- Turns a gear's rotation into the stroke of a micro linear servo. 100,000 a year.
- Datum: the face of the ball bearing nearest the gear; plus points away from the gear; mm.
- Ball bearing: bore 1.0, from 0 to +1.0. It takes thrust both ways, its inner ring clamped with 25 N.
- Clamping collar: internal M1 x 0.25, from +2.1 to +4.1; plain 1.05 bore before that.
- Plastic nut: M1.6 x 0.35, core 1.3. Its ends travel between -19.35 and -0.95.
- Plain bearing: bore 1.65, from -21.3 to -20.15.
- Gear: bore 1.49, from -23.05 to -21.7.
- The screw enters from the gear end, already carrying the gear, and passes the plain bearing and the nut on its way to the ball bearing.
- 1.6 mN m and 12 N at stall; 15,750 rpm unloaded; damp air.

Everything but the gear goes on from one end, so the diameters must fall in order: 1.62 mm in the plain bearing, 1.6 mm thread, 1.25 mm shoulder, 1.0 mm journal and M1 tip.

The shoulder is the tight spot. It must pass the nut's 1.3 mm core and still stop a 1.0 mm bore. At 1.25 mm its face has 0.44 mm², so the 25 N clamp and 12 N of thrust give at most 84 MPa. It is plain for 0.6 mm and leads the thread into the nut.

I head the blank from 304 wire, which resists damp, and roll both threads. At this volume that beats turning a part 28.45 mm long and under 2 mm thick. The journals and shoulder are ground.

The full drive thread covers the whole travel of the nut. The ball bearing's journal is 1.4 mm long, so the bearing sits on a ground surface throughout. The gear's seat is 1.5 mm across and 1.4 mm long, and takes a rolled straight knurl.

The model, in OpenSCAD:

```openscad
// Lead screw, along z from its gear end to its tip; the brief's datum lies at z = 23.2.
//
// BEARING_Y, SCREW_FRONT and SCREW_REAR count from the middle of the servo's board, 9.55 before that datum.

$fn = 96;

LEAD_IN = 0.15;
BEARING_BORE = 1.0;
BEARING_Y = 9.55;
THREAD_D = 1.6;
THREAD_PITCH = 0.35;
TIP_THREAD_D = 1.0;
TIP_PITCH = 0.25;
SCREW_FRONT = -13.65;
SCREW_REAR = 14.8;
HEAD_D = 1.5;  // under the gear; a straight knurl raises it to 1.58 over the ridges
KNURL_L = 1.4;
FRONT_JOURNAL_D = 1.62;
HEAD_L = 3.1;
RUN_OUT = 0.5;
LAND_D = 1.25;  // a plain, ground shoulder for the bearing; on its way in it passes the nut and leads the thread into it
LAND_L = 0.6;
JOURNAL_D = BEARING_BORE;  // ground to h6
JOURNAL_L = 1.4;
TIP_RUN_OUT = 0.4;
BLANK_D = THREAD_D - 0.65 * THREAD_PITCH;
TIP_BLANK_D = TIP_THREAD_D - 0.65 * TIP_PITCH;
SCREW_L = SCREW_REAR - SCREW_FRONT;
SHOULDER = BEARING_Y - SCREW_FRONT;
THREAD_FROM = HEAD_L + RUN_OUT;
THREAD_TO = SHOULDER - LAND_L;
TIP_FROM = SHOULDER + JOURNAL_L + TIP_RUN_OUT;


// Radius and length from the gear end to the tip.
module lead_screw_profile() {
    polygon([
        [0, 0],
        [HEAD_D / 2 - LEAD_IN, 0],
        [HEAD_D / 2, LEAD_IN],
        [HEAD_D / 2, KNURL_L],
        [FRONT_JOURNAL_D / 2, KNURL_L + 2 * LEAD_IN],
        [FRONT_JOURNAL_D / 2, HEAD_L - LEAD_IN],
        [BLANK_D / 2, HEAD_L],
        [BLANK_D / 2, THREAD_FROM],
        [THREAD_D / 2, THREAD_FROM + LEAD_IN],
        [THREAD_D / 2, THREAD_TO - 2 * LEAD_IN],
        [LAND_D / 2, THREAD_TO],
        [LAND_D / 2, SHOULDER],
        [JOURNAL_D / 2, SHOULDER],
        [JOURNAL_D / 2, SHOULDER + JOURNAL_L - LEAD_IN],
        [TIP_BLANK_D / 2, SHOULDER + JOURNAL_L],
        [TIP_BLANK_D / 2, TIP_FROM],
        [TIP_THREAD_D / 2, TIP_FROM + LEAD_IN],
        [TIP_THREAD_D / 2, SCREW_L - 2 * LEAD_IN],
        [TIP_THREAD_D / 2 - LEAD_IN, SCREW_L],
        [0, SCREW_L]
    ]);
}


rotate_extrude()
    lead_screw_profile();
```
